A servo motor stands on the turret of a robot arm and drives a gear below. This piece carries the motor and centres it. Heights count from the turret's machined face.

- Turret: bore of 52 mm, 4.5 deep; round face 96 mm across, sunk in a deck that rises up to 7 mm beside it; four M8 threads on a 72 mm circle.
- Motor: face at height 20; pilot 95 mm, 3 high; four M8 screws on a 115 mm circle, put in from above, on the same diagonals as the turret's threads. Frame 100 mm square.
- The motor is lowered in with its pinion fitted, 40.5 mm across the teeth.
- Gear force 470 N at peak; the motor weighs 7 kg.
- Made for 300 arms a year.

Two pilots on one axis set the gear mesh, so I turn the piece from 6061 bar and cut both on the lathe. A 52 mm spigot, 4 long, enters the turret. A recess for the 95 mm pilot, 3.5 deep, takes the motor.

The through bore is 43 mm, which passes the pinion with 1.25 mm to spare all round.

The screws into the turret lie under the motor, so their heads must vanish. They sit in 14 mm counterbores, 9 deep, and end 1 mm below the recess floor. The motor's own screws go into an upper flange 11 mm thick, outside the recess.

The body below that flange is 90 mm round and fits the turret's 96 mm face. The flange is milled to a 104 mm square with 20 mm corners, which follows the motor's frame. Black anodising protects it.

CAD program (CadQuery, mm):

```python
"""Motor adapter. z counts from the underside of the arm's base: the turret's machined face lies at z = 253, the motor's at 273."""

import cadquery as cq

CLEAR = {3: 3.4, 4: 4.5, 5: 5.5, 6: 6.6, 8: 9, 10: 11, 12: 13.5, 16: 18}  # ISO 273, medium
LEAD_IN = 0.5  # chamfer of bores, spigots and shaft ends
PILOT_PLAY = 0.07

ADAPTER_LOW, J1_MOTOR_Z = 253, 273
FLANGE_LOW = 262
BORE_FLOOR = J1_MOTOR_Z - 3.5

# Square flange, round boss and the spigot that centres it in the turret
flange = (
    cq.Workplane("XY", origin=(0, 0, FLANGE_LOW))
    .rect(104, 104)
    .extrude(J1_MOTOR_Z - FLANGE_LOW)
    .edges("|Z")
    .fillet(20)
)
boss = (
    cq.Workplane("XY", origin=(0, 0, ADAPTER_LOW))
    .circle(90 / 2)
    .extrude(FLANGE_LOW - ADAPTER_LOW)
    .faces("<Z")
    .edges()
    .chamfer(LEAD_IN)
)
spigot = (
    cq.Workplane("XY", origin=(0, 0, ADAPTER_LOW - 4))
    .circle((52 - PILOT_PLAY) / 2)
    .extrude(4)
)
adapter = flange.union(boss).union(spigot)

# Bore with the seat of the motor's pilot
motor_face = cq.Workplane("XY", origin=(0, 0, J1_MOTOR_Z))
adapter = adapter.copyWorkplane(motor_face).cboreHole(43, 95, J1_MOTOR_Z - BORE_FLOOR)
adapter = adapter.faces("<Z").edges().chamfer(LEAD_IN)
adapter = adapter.edges(
    cq.selectors.BoxSelector((-23, -23, BORE_FLOOR - 0.2), (23, 23, BORE_FLOOR + 0.2), boundingbox=True)
).chamfer(LEAD_IN)
adapter = adapter.edges(
    cq.selectors.BoxSelector((-49, -49, J1_MOTOR_Z - 0.2), (49, 49, J1_MOTOR_Z + 0.2), boundingbox=True)
).chamfer(LEAD_IN)

# Counterbored holes for the screws into the turret
adapter = (
    adapter.copyWorkplane(cq.Workplane("XY", origin=(0, 0, BORE_FLOOR)))
    .polarArray(72 / 2, 45, 360, 4)
    .cboreHole(CLEAR[8], 14, 9)
)

# M8 threads for the motor
adapter = (
    adapter.copyWorkplane(motor_face)
    .polarArray(115 / 2, 45, 360, 4)
    .hole(8)
)

result = adapter
```
